A robot joint finds its absolute angle by comparing two magnets: one on the motor's rotor, one on this wheel. The wheel must turn five times while the rotor turns six.

Heights are from the face of the wheel's sensor chip:

- Rotor pinion: 25 teeth, module 0.5, 20° pressure angle, 13.75 mm away, from 1.0 to 3.2.
- Magnet: 4 mm disc, 1.5 mm thick, magnetised across, centred over the chip with its face at 1.0.
- Ball bearing: 3 × 7 × 3 mm, from 3.7 to 6.7, inner-ring land 4.2 mm. It is the wheel's only support.
- Housing face round the bearing: at 3.6.
- The load is friction only, at up to 1,950 rpm. The reading must tell steps of 60° apart.
- 1,500 a year.

Six turns to five from a 25-tooth pinion asks for 30 teeth, and that also fits the 13.75 mm centre distance.

Plain steel would bend the magnet's field, so the wheel is brass, C360. It is turned from rod, with journal and tip diameter in one chucking, and then hobbed.

Wheel and journal are one piece. The teeth are 2.2 mm wide, like the pinion's. A 4.2 mm boss rises to the bearing's inner ring and keeps the wheel 0.4 mm off the housing. The 2.97 mm journal slides into the bearing and is bonded.

A 4.1 mm recess, 1.5 mm deep, takes the magnet flush, 1.0 mm from the chip.

The teeth are thinned by 0.05 mm so that they never bind. With the same at the pinion, the play is 0.1 mm at 7.5 mm radius, or 0.8°, harmless against steps of 60°.

The model, in CadQuery:

```python
"""Encoder wheel. One piece with its journal.

z = 0 is the magnet's face, 1.0 above the chip's. The Z_ levels count from the actuator's back, with the chip's face at 6.9.
"""

from math import acos, cos, degrees, pi, radians, sin, tan
import cadquery as cq

EDGE = 0.2
RETAIN = 0.03
WHEEL_BEARING = (3, 7, 3, 4.2, 6)  # 683Z
MODULE = 0.5
PRESSURE_ANGLE = 20
ROOT_FROM = 0.9
WHEEL_TEETH = 30
ENCODER_BACKLASH = 0.05
Z_ENCODER = 7.9
ENCODER_W = 2.2
MAGNET_PLAY = 0.1
WHEEL_MAGNET = (4, 1.5)
WHEEL_JOURNAL = WHEEL_BEARING[0] - RETAIN
Z_WHEEL_BEARING = 10.6


def polar(radius, angle):
    return radius * cos(radians(angle)), radius * sin(radians(angle))


def spaced(count, start=0):
    return [start + k * 360 / count for k in range(count)]


def flank(teeth, radius, thinner):
    """Angle from the middle of a tooth to its involute flank at that radius."""
    pitch_r, alpha = MODULE * teeth / 2, radians(PRESSURE_ANGLE)
    beta = acos(min(1, pitch_r * cos(alpha) / radius))
    return degrees((pi * MODULE / 2 - thinner) / (2 * pitch_r) + tan(alpha) - alpha - tan(beta) + beta)


def gear_outline(teeth, thinner, above=1, below=1.25):
    """Spur gear with a tooth on +x; above and below the pitch circle in modules. The root is round within the tip clearance."""
    pitch_r = MODULE * teeth / 2
    root, tip = pitch_r - below * MODULE, pitch_r + above * MODULE
    foot = pitch_r - (ROOT_FROM if below > 1 else below) * MODULE
    rise = [(r, flank(teeth, r, thinner)) for r in (foot, pitch_r, tip)]
    step = 360 / teeth
    outline = cq.Workplane("XY").moveTo(*polar(foot, -rise[0][1]))
    for middle in spaced(teeth):
        up, down = ([polar(r, middle + side * a) for r, a in rise] for side in (-1, 1))
        outline = (
            outline.threePointArc(up[1], up[2])
            .threePointArc(polar(tip, middle), down[2])
            .threePointArc(down[1], down[0])
            .threePointArc(polar(root, middle + step / 2), polar(foot, middle + step - rise[0][1]))
        )
    return outline.close()


def magnet_seat(magnet):
    d, depth = magnet
    return d + MAGNET_PLAY, depth


(seat, depth), (width, land), shoulder = magnet_seat(WHEEL_MAGNET), WHEEL_BEARING[2:4], Z_WHEEL_BEARING - Z_ENCODER

wheel = (
    gear_outline(WHEEL_TEETH, ENCODER_BACKLASH)
    .extrude(ENCODER_W)
    .faces(">Z")
    .workplane()
    .circle(land / 2)
    .extrude(shoulder - ENCODER_W)
    .faces(">Z")
    .workplane()
    .circle(WHEEL_JOURNAL / 2)
    .extrude(width)
    .faces(">Z")
    .edges()
    .chamfer(1.5 * EDGE)
)

magnet_pocket = (
    cq.Workplane("XZ")
    .polyline([(0, 0), (seat / 2 + EDGE, 0), (seat / 2, EDGE), (seat / 2, depth), (0, depth)])
    .close()
    .revolve(360, (0, 0), (0, 1))
)

result = wheel.cut(magnet_pocket)
```
